At the top of each mast upright a small distance sensor looks backward. Design its bracket; with two per truck we need 600 a year, left and right.

Datum: the upright's outer side face (x = 0, outward positive) and the forward of two M6 threads in it. The second thread is 30 behind, at the same height. The side face runs from 45 in front of the datum thread to 75 behind it, and the upright ends 25 above.

The sensor weighs 60 g and is 36 wide, 28 high and 30 deep. Its back, opposite the lens, is to bear on a surface facing the truck's rear, 19 ahead of the datum thread. Its two M4 threads are at x = 30 and 54, level with the M6 threads. Expect shaking, and knocks from racking or door frames.

Knocks matter more here than the 60 g sensor. I make an angle from 4 mm S355, laser-cut, bent once and powder-coated.

The face stands 65 out from the upright and is 40 high, so it covers the sensor all round: 5 at the outer end and 6 above and below. Its outer corners have radius 12, so they slide off an obstacle instead of catching.

The foot runs back 68 along the upright and takes both M6 screws, 30 apart, which stops it from turning. The top edge stays 5 below the upright's end. The bend's inside radius equals the thickness.

All holes lie on the mid-height line, so the same part turned over fits the other side. The foot is screwed on first, because the sensor then covers the forward screw.

CAD program (CadQuery, mm):

```python
"""Ear. Bracket at the mast's top corner. Its foot lies on x = 0, the front of its face on y = 0; the datum thread is at y = 23, z = 0."""

import cadquery as cq

CLEAR = {3: 3.4, 4: 4.5, 5: 5.5, 6: 6.6, 8: 9, 10: 11, 12: 13.5}  # ISO 273 medium
MAST_Y = 90
EAR_T = 4
EAR_L = 65
EAR_H = 40
EAR_Y = 52
EAR_SCREW_Y, EAR_SENSOR_X = (MAST_Y - 15, MAST_Y + 15), (30, 54)

half = EAR_H / 2
foot = 2 * EAR_T + 60  # the bend and its flat

ear = (
    cq.Workplane("XY")
    .polyline([(0, 0), (EAR_L, 0), (EAR_L, EAR_T), (EAR_T, EAR_T), (EAR_T, foot), (0, foot)])
    .close()
    .extrude(half, both=True)
)

# The bend, inside and outside
ear = ear.edges(cq.selectors.NearestToPointSelector((EAR_T, EAR_T, 0))).fillet(EAR_T)
ear = ear.edges(cq.selectors.NearestToPointSelector((0, 0, 0))).fillet(2 * EAR_T)

# The corners of the face and the foot
ear = ear.faces(">X").edges("|Y").fillet(12)
ear = ear.faces(">Y").edges("|X").fillet(5)

screw_holes = (
    cq.Workplane("YZ")
    .pushPoints([(y - EAR_Y, 0) for y in EAR_SCREW_Y])
    .circle(CLEAR[6] / 2)
    .extrude(EAR_T)
)
sensor_holes = (
    cq.Workplane("XZ")
    .pushPoints([(x, 0) for x in EAR_SENSOR_X])
    .circle(CLEAR[4] / 2)
    .extrude(-EAR_T)
)

result = ear.cut(screw_holes).cut(sensor_holes)
```
